- Drives a robot's swivel gear from a servo motor: 44 N m peak, about 4,200 rpm, both directions, in grease.
- Mating gear: module 2, 108 teeth, 20 mm wide, hardened; axes 135 mm apart.
- Datum: the motor shaft's shoulder. The mating gear lies 31 to 51 mm beyond it.
- Shaft end: 24 mm diameter, 47 mm long, with an 8 × 7 × 28 key whose near end is 15 mm from the shoulder.
- Must slide on by hand, since no force may pass through the motor's bearings, brake or encoder.
- Room: a 66 mm bore round the shaft, closed 53 mm from the shoulder.
- 40 a year.

Axes 135 mm apart at module 2 leave 135 − 108 = 27 teeth. The pitch diameter is 54, and the 58 mm tips clear the bore by 4. The teeth are 22 mm wide, 2 more than the mate's.

At 44 N m the teeth carry 44 / 0.027 = 1,630 N. Over 20 mm that is about 116 MPa at the root, which hardened 42CrMo4 takes.

A 44 mm hub runs back to the shaft's shoulder, 51 mm in all, so the shoulder sets the height. The 24 mm bore is ground after hardening, for a slide fit. A broached keyway carries the torque: 3.7 kN on 20 × 3 mm of key is 61 MPa. An M6 set screw, a quarter turn from the key and 9 mm from the shoulder, holds the pinion along the shaft, clear of the key's end.

Blank and hub are turned, the teeth hobbed.

The part in CadQuery (millimetres):

```python
"""Swivel pinion."""

import math
import cadquery as cq


def polar(r, angle):
    return r * math.cos(math.radians(angle)), r * math.sin(math.radians(angle))


def gear_face(module, teeth, backlash=0.1):
    """Involute teeth of 20 degrees; the first is centred on x."""
    pitch = module * teeth / 2
    base, root, tip = pitch * math.cos(math.radians(20)), pitch - 1.25 * module, pitch + module
    roll = lambda r: math.sqrt(max(r / base, 1) ** 2 - 1) - math.acos(min(base / r, 1))
    half = lambda r: math.degrees((math.pi * module / 2 - backlash) / (2 * pitch) + roll(pitch) - roll(r))
    radii = sorted({root, max(root, base), pitch - module / 2, pitch, pitch + module / 2, tip})
    flank = [(r, -half(r)) for r in radii] + [(r, half(r)) for r in radii[::-1]]
    return [polar(r, a + 360 * k / teeth) for k in range(teeth) for r, a in flank]


KEY_W = 8  # DIN 6885 A, for shafts of 22 to 30
SWIVEL_MODULE = 2
PINION_TEETH = 27
GEAR_W = 20
PINION_L, PINION_SCREW = 51, 42  # from the teeth's lower face to the motor shaft's shoulder, and to the set screw
bore = 24

hub = cq.Workplane("XY").circle(44 / 2).extrude(PINION_L).faces(">Z").chamfer(0.5)
keyway = cq.Workplane("XY").box(bore / 2 + 3.3, KEY_W, PINION_L, centered=(False, True, False))
screw_hole = cq.Workplane("ZX").center(PINION_SCREW, 0).circle(6 / 2).extrude(24)

result = (
    cq.Workplane("XY")
    .polyline(gear_face(SWIVEL_MODULE, PINION_TEETH))
    .close()
    .extrude(GEAR_W + 2)
    .union(hub)
    .cut(cq.Workplane("XY").circle(bore / 2).extrude(PINION_L))
    .cut(keyway)
    .cut(screw_hole)
)
```
